Between a robot's shoulder and elbow, this part turns about its own length and holds the elbow. Heights are from the elbow axis.

- Forearm ball: 88 mm, flats 31 mm to each side. Horn and idler hub end 33 mm out, 24 mm wide, four M3 on a 16 mm circle. The horn has a 3 mm steel plate, a 48 x 24 mm bar with an 18 mm leg 29 mm up, bedded in the cheek in epoxy and held by one M4 screw. A 30 mm snap-in cap covers the screws on each side.
- The forearm bends 90° forward; its neck is 76 mm thick, and the flats are cut into it too, as 70 mm rounds about the elbow axis.
- Two bearings, 65 mm outside, 7 wide, start at 129 and 147.
- Turning servo: 46.5 x 28.5 x 34 mm, output upward on the arm's axis, case top at 98.
- These go in from behind. A separate cover then closes the back above 61.
- The shoulder part's 88 mm ring begins at 157.5. Its 50 mm spigot runs down through the bearings to a 53 mm hub, which the servo turns.
- A 4.8 mm cable passes through.
- Peak torque: elbow 16 N m, turning 8.
- 200 a year, both arms alike.

Bearings and servo sit between two necks, so they can only be laid in from the side. The arm is therefore a full ring at the elbow and an open half tube above it. Bulkheads, servo cradle and bearing grooves grow with the wall when it is printed in PA12 powder, and no mould is needed.

The tube is 88 mm outside with 2.5 mm walls and stops 0.5 mm below the shoulder part's ring. Half-round 65 mm grooves hold the bearings' outer rings. Each groove fits closely on the side that faces the other bearing, and the slack lies outward.

The cheeks clear the ball's flats by 1 mm. On the driven side a pocket takes the steel plate, because each horn screw carries 16/(4 × 0.008) = 500 N. An 82 mm scoop clears the bent forearm, and a 2 mm roof closes it, so that cable and servo stay covered.

The cover locates in one round and one slotted recess and is held by four thread-forming screws.

CAD program (build123d, mm):

```python
"""Upper arm."""

import math
from collections import namedtuple
from functools import cache
from build123d import *

ADD = Mode.ADD
CUT = Mode.SUBTRACT
SIDES = (-1, 1)
FAR = 2000


def about(size, middle=0):
    return middle - size / 2, middle + size / 2


def polar(r, angle):
    return r * math.cos(math.radians(angle)), r * math.sin(math.radians(angle))


def bolt_circle(d):
    return [polar(d / 2, 45 + 90 * k) for k in range(4)]


def both_sides(points):
    return [*points, *[(-x, *rest) for x, *rest in reversed(points) if x]]


def facing(origin, way, x=None):
    """The place at origin whose +Z points that way."""
    return Plane(Vector(origin), x_dir=x, z_dir=Vector(way)).location


Servo = namedtuple("Servo", "width length height nose screw holes sockets")
TWIST = Servo(28.5, 46.5, 34, 11.5, 2.5, ((7, -17), (-28, -17)), (0, -20))  # its holes, at y and z, are in its side
HORN_D = 24
HORN_TOP = 5
HORN_CIRCLE = 16
BEARINGS = {"688": (8, 16, 5), "6802": (15, 24, 5), "6803": (17, 26, 5), "6805": (25, 37, 7), "6810": (50, 65, 7)}
PRINT_PLAY = 0.3
PRINT_SCATTER = 0.003
PILOT = {2.2: 1.7, 2.9: 2.3, 4.2: 3.2}  # holes for thread-forming screws
UPPER_ARM = 221
ARM_WALL = 2.5
BALL_D = 88
CHEEK_D = 93
CHEEK_GAP = 32
TUBE_D = 88
HINGE_FACE = 33  # horn and idler hub bear on the cheeks here
HORN_PLATE, HORN_PLATE_T = both_sides([(24, -12, 6), (24, 12, 6), (9, 12, 2), (9, 29, 3)]), 3  # steel, let into the cheek, which it drives by its three arms
SPIGOT_D = 6
SPIGOT_H = 1.5
CHEEK_CAP_D, CHEEK_FLOOR, BARB, BARB_H = 30, 6, 0.5, 1.8
SCOOP_D = 82
ELBOW_SCOOP = 32
SCOOP_ROOF = 2
TWIST_RING = 64
TWIST_SEATS = (67, 85)
SPIGOT_END = 92
TWIST_HUB_T = 4
TWIST_POST = 22
TWIST_SERVO = Pos(0, 0, UPPER_ARM - SPIGOT_END - TWIST_HUB_T - TWIST_POST - HORN_TOP) * Rot(0, 0, 90)
ARM_COVER_BOTTOM, ARM_COVER_SCREWS, ARM_GROOVES = 61, both_sides([(36, 141.5), (39.5, 70)]), (40, 55)


def rod(d, a, b, mode=ADD):
    way = Vector(b) - Vector(a)
    add(Solid.make_cylinder(d / 2, way.length, Plane(Vector(a), z_dir=way)), mode=mode)


def bore(d, a, b):
    rod(d, a, b, CUT)


def block(xs=(-FAR, FAR), ys=(-FAR, FAR), zs=(-FAR, FAR), mode=ADD):
    low, high = zip(sorted(xs), sorted(ys), sorted(zs))
    add(Solid.make_box(*(b - a for a, b in zip(low, high)), Plane(low)), mode=mode)


def turned(profile, mode=ADD, at=Location()):
    """A body of revolution about Z from its (diameter, z) outline."""
    with BuildSketch(Plane(at * Plane.XZ.location)) as half:
        Polygon(*[(d / 2, z) for d, z in profile], align=None)
    revolve(half.sketch, Axis(at.position, at.z_axis.direction), mode=mode)


def outline(points):
    """A face from (x, y, corner radius) points."""
    with BuildSketch() as shape:
        Polygon(*[p[:2] for p in points], align=None)
        for x, y, r in points:
            if r:
                fillet(shape.vertices().sort_by_distance((x, y, 0))[0], r)
    face = shape.sketch.face()
    return face if face.normal_at().Z > 0 else -face


def horn_holes(d, a, b):
    """The horn's bolt circle about the X axis, from x = a to x = b."""
    for y, z in bolt_circle(HORN_CIRCLE):
        bore(d, (a, y, z), (b, y, z))


def ball(d, mode=ADD):
    Sphere(d / 2, rotation=(0, 90, 0), mode=mode)


def scoop_bore(d, tilt, start=10):
    bore(d, (0, *polar(-start, -tilt)), (0, *polar(-80, -tilt)))


@cache
def fork_end(top, scoop, grooves=(), roof=0):
    """A tube up to z = top that ends in two round cheeks, with a scoop in front for the other limb."""
    with BuildPart() as cheeks:
        ball(CHEEK_D)
    with BuildPart() as room:
        rod(TUBE_D - 2 * ARM_WALL, (0, 0, 0), (0, 0, top))
        if roof:
            scoop_bore(SCOOP_D + 2 * roof, scoop, 17)
    with BuildPart() as fork:
        rod(TUBE_D, (0, 0, 9), (0, 0, top))
        add(room.part, mode=CUT)
        for z in grooves:
            turned([(TUBE_D - 9, z - 4), (TUBE_D - 1, z - 6), (TUBE_D - 1, z + 6), (TUBE_D - 9, z + 4)])
            turned([(TUBE_D - 4.5, z - 1.5), (TUBE_D + 1, z - 3), (TUBE_D + 1, z + 3), (TUBE_D - 4.5, z + 1.5)], CUT)
        for tilt in (0, scoop):
            scoop_bore(SCOOP_D - 0.5 * (tilt == 0), tilt)
        ball(BALL_D + 2, CUT)
        block(about(2 * CHEEK_GAP), zs=(0, 20), mode=CUT)
        for side in SIDES:
            add(cheeks.part & Solid.make_box(20, 200, 200, Plane((side * (CHEEK_GAP + 10) - 10, -100, -100))))
            block((side * CHEEK_GAP, side * (CHEEK_GAP + 7)), (-16, 16), (20, 34))  # rib from cheek to tube
            bore(HORN_D + 0.2, (0, 0, 0), (side * HINGE_FACE, 0, 0))  # horn and hub slide up a groove to this seat
            block((0, side * HINGE_FACE), about(HORN_D + 0.2), (-FAR, 0), CUT)
            floor = HINGE_FACE + CHEEK_FLOOR
            bore(CHEEK_CAP_D, (side * floor, 0, 0), (side * CHEEK_D, 0, 0))
            bore(CHEEK_CAP_D + 2 * BARB + PRINT_PLAY, (side * floor, 0, 0), (side * (floor + BARB_H + 0.1), 0, 0))  # groove for the cap's barbs
        horn_holes(3.4, -CHEEK_D, 0)
        horn_holes(6, 0, CHEEK_D)  # the heads bear on the horn plate
        bore(4.4, (0, 0, 0), (CHEEK_D, 0, 0))
        extrude(Plane.YZ.offset(CHEEK_GAP - 4) * Face(outline(HORN_PLATE).outer_wire().offset_2d(0.1)), HINGE_FACE + HORN_PLATE_T - CHEEK_GAP + 4, dir=(1, 0, 0), mode=CUT)
    return fork.part


def cradle(servo):
    """A thin box round a servo, in the servo's own coordinates."""
    block(about(servo.width + 5), (servo.nose + 2.5, servo.nose - servo.length - 2.5), (0, -servo.height - 2.5))


def shell_screws(screws, side, heads):
    """Screw holes in the half on that side of y = 0. A tapered spigot round the first locates the halves, and one at the far end of that edge clocks them.
    All clearance holes and recesses but the first are slots that point at it, so that halves which shrink unlike still go together; pilot holes are round."""
    def hole(d, y0, y1):
        away = Vector(x, z) - Vector(screws[0])
        with BuildSketch(Plane.XZ.offset(-side * y0), mode=Mode.PRIVATE) as shape:
            with Locations((x, z)):
                if k:
                    SlotOverall(d + round(2 * PRINT_PLAY + PRINT_SCATTER * away.length, 1), d, math.degrees(math.atan2(away.Y, away.X)))
                else:
                    Circle(d / 2)
        extrude(shape.sketch, y1 - y0, dir=(0, side, 0), mode=CUT)

    for k, (x, z) in enumerate(screws):
        locates = k in (0, len(screws) // 2 - 1)
        if side == heads:
            if locates:
                turned([(0, 0), (SPIGOT_D, 0), (SPIGOT_D, SPIGOT_H - 0.5), (SPIGOT_D - 0.6, SPIGOT_H), (0, SPIGOT_H)], at=facing((x, 0, z), (0, -heads, 0)))
            hole(3.2, -2, 5)
            hole(6, 4, 100)
        else:
            if locates:
                hole(SPIGOT_D + 0.1, 0, SPIGOT_H + 0.2)
            bore(PILOT[2.9], (x, 0, z), (x, side * 11, z))


@cache
def upper_arm_body():
    """Fork, twist bearing housing and servo cradle, before the back cover is parted from them."""
    top, (_, d, w) = UPPER_ARM - TWIST_RING, BEARINGS["6810"]
    face, inside = TWIST_SERVO.position.Z, TUBE_D - ARM_WALL
    with BuildPart() as bulkheads:
        for z in (face - TWIST.height - 2.5, face - 7):
            rod(inside, (0, 0, z), (0, 0, z + 2.5))
        block(xs=(-TWIST.nose - 2.5, -FAR), mode=CUT)  # the loom's slack hangs here
        scoop_bore(SCOOP_D + SCOOP_ROOF, ELBOW_SCOOP)
    with BuildPart() as arm:
        add(fork_end(top, ELBOW_SCOOP, ARM_GROOVES, SCOOP_ROOF))
        chamfer(arm.edges().filter_by(GeomType.CIRCLE).group_by(Axis.Z)[-1].sort_by(SortBy.RADIUS)[-1], 1)
        low = UPPER_ARM - SPIGOT_END - 2
        turned([(d - 4, low), (inside, low), (inside, low + 2.5), (d + 5, low + 2.5), (d + 5, top - 2.5), (inside, top - 2.5), (inside, top), (d - 4, top)])
        add(bulkheads.part)
        with Locations(TWIST_SERVO):
            cradle(TWIST)
        for x, z in ARM_COVER_SCREWS:
            reach = math.sqrt((inside / 2) ** 2 - x * x)
            add(Solid.make_cylinder(4.5, 2 * reach + 20, Plane((x, -reach - 10, z), z_dir=(0, 1, 0))) & Solid.make_cylinder(inside / 2, top))
        with Locations(TWIST_SERVO):
            block(about(TWIST.width), (TWIST.nose + 0.15, TWIST.nose - TWIST.length - 0.15), (0, -TWIST.height - 0.4), CUT)
            block((0, -TWIST.width / 2 - 3), (TWIST.nose - 5, TWIST.nose - TWIST.length + 11), (-7, 7 - TWIST.height), CUT)  # for air and plug
        for seat, below, above in zip(TWIST_SEATS, (0, PRINT_PLAY), (PRINT_PLAY, 0)):
            bore(d, (0, 0, UPPER_ARM - seat - w - below), (0, 0, UPPER_ARM - seat + above))
    return arm.part


@cache
def make_upper_arm():
    with BuildPart() as arm:
        add(upper_arm_body())
        block(ys=(0, FAR), zs=(ARM_COVER_BOTTOM - 0.3, FAR), mode=CUT)
        shell_screws(ARM_COVER_SCREWS, -1, 1)
    return arm.part


result = make_upper_arm()
```
